Near the rear end of a sunroof rail, the deck is cut back to a narrow strip that must be held down to the floor so that it cannot lift or rattle. Measured outward from the rail's inner face and up from its underside, the floor's top is at 2 mm and the strip runs from 10 to 34 mm out with its top at 32 mm; the roof skin is 3 mm above that. A plastic lug stands on the floor out to 7 mm, and its M3 screw, 3.5 mm out, can clamp this part beneath it. The cut-back length is 123 mm; the floor runs under its first 80 mm only, with the screw 71 mm from the front end. The opposite rail is a mirror image. There is no working load beyond vibration and handling. Supply 60,000 a year, protected against damp.

The part has to start under the lug, rise through the 3 mm gap between lug and deck, and lap the deck's top. That makes a Z, bent from 1 mm DC01 sheet, which is soft enough for the tight bends, and painted.

The foot runs across the floor to the web and overhangs the rail's inner face by 1.5 mm. The web stands 8 to 9 mm out, leaving 1 mm to the lug and 1 mm to the deck's edge. The top flange laps the inner 12 mm of the strip and ends at 22 mm, using 1 of the 3 mm under the roof. Bends have a 1 mm inside radius.

At the top bend, the step from the foot's underside to the flange's is 30 mm, just the height from the floor to the strip's top. With a square bend nothing would press the strip down: at a usual ±0.2 mm on the step, a piece could leave a 0.2 mm gap and rattle. The top bend is therefore closed by about 3°, which sets the flange's free edge 0.6 mm low, so that it springs onto the strip when the screw is tightened. A step 0.2 mm over still leaves 0.4 mm of that. The sprung web leans about 0.5 mm inward at its top, within its 1 mm to the lug.

It is 74 mm long, within the floor's 80 mm. Two 3.4 mm holes lie 29 mm each side of the middle. Turned end for end, the piece fits the mirrored rail, and one hole serves on each side of the car.

CAD program (FreeCAD, mm):

```python
"""Keeper. A Z that laps the cut-back end of the rail's deck and holds it down; one of its two holes serves on each side of the roof.

X counts outward from the rail's inner face, Z up from its underside, and Y from the keeper's middle, 42 mm behind the front end of the cut.
The lengthwise figures 1157 (screw) and 1128 (keeper's middle) count from a point further forward on the car; only their difference is used."""

import FreeCAD as App
import Part
from FreeCAD import Vector

CLEARANCE = {3: 3.4, 4: 4.5, 5: 5.5}  # holes for metric screws
RAIL_H, RAIL_T = 32, 2
STOP_SCREW = (3.5, 1157)
KEEPER_U, KEEPER_Y, KEEPER_L, KEEPER_T = (-1.5, 8, 22), 1128, 74, 1  # foot's edge, web, top flange's edge
KEEPER_DROP = 0.6  # of the top flange's edge before fitting: its bend is closed by about 3 degrees, to press on the deck


def bend(start, end, centre):
    """Arc from start to end, the short way round centre."""
    radius = (start - centre).Length
    middle = (start - centre) + (end - centre)
    middle.normalize()
    return Part.Arc(start, centre + middle * radius, end).toShape()


(foot, web, top), t = KEEPER_U, KEEPER_T
slope = KEEPER_DROP / (top - web - 2 * t)
secant = (1 + slope**2) ** 0.5
out, up = slope / secant, 1 / secant  # direction square to the top flange

y = -KEEPER_L / 2
low = Vector(web - t, y, RAIL_T + 2 * t)  # centres of the two bends
high = Vector(web + 2 * t, y, RAIL_H - t)
square = Vector(out, 0, up)

under = [
    Vector(foot, y, RAIL_T),
    Vector(web - t, y, RAIL_T),
    Vector(web + t, y, RAIL_T + 2 * t),
    Vector(web + t, y, RAIL_H - t),
    high + square * t,
    Vector(top, y, RAIL_H - t + t * secant - KEEPER_DROP),
]
over = [
    Vector(top, y, RAIL_H - t + 2 * t * secant - KEEPER_DROP),
    high + square * (2 * t),
    Vector(web, y, RAIL_H - t),
    Vector(web, y, RAIL_T + 2 * t),
    Vector(web - t, y, RAIL_T + t),
    Vector(foot, y, RAIL_T + t),
]
profile = Part.Wire([
    Part.makeLine(under[0], under[1]),
    bend(under[1], under[2], low),
    Part.makeLine(under[2], under[3]),
    bend(under[3], under[4], high),
    Part.makeLine(under[4], under[5]),
    Part.makeLine(under[5], over[0]),
    Part.makeLine(over[0], over[1]),
    bend(over[1], over[2], high),
    Part.makeLine(over[2], over[3]),
    bend(over[3], over[4], low),
    Part.makeLine(over[4], over[5]),
    Part.makeLine(over[5], under[0]),
])
keeper = Part.Face(profile).extrude(Vector(0, KEEPER_L, 0))

corners = [
    e
    for e in keeper.Edges
    if abs(e.tangentAt(e.FirstParameter).z) > 0.999
    and (e.CenterOfMass.x < foot + 0.01 or e.CenterOfMass.x > top - 0.01)
]
keeper = keeper.makeFillet(t, corners)

holes = [
    Part.makeCylinder(CLEARANCE[3] / 2, t, Vector(STOP_SCREW[0], s * (STOP_SCREW[1] - KEEPER_Y), RAIL_T))
    for s in (-1, 1)
]
result = keeper.cut(holes)
Part.show(result)
```
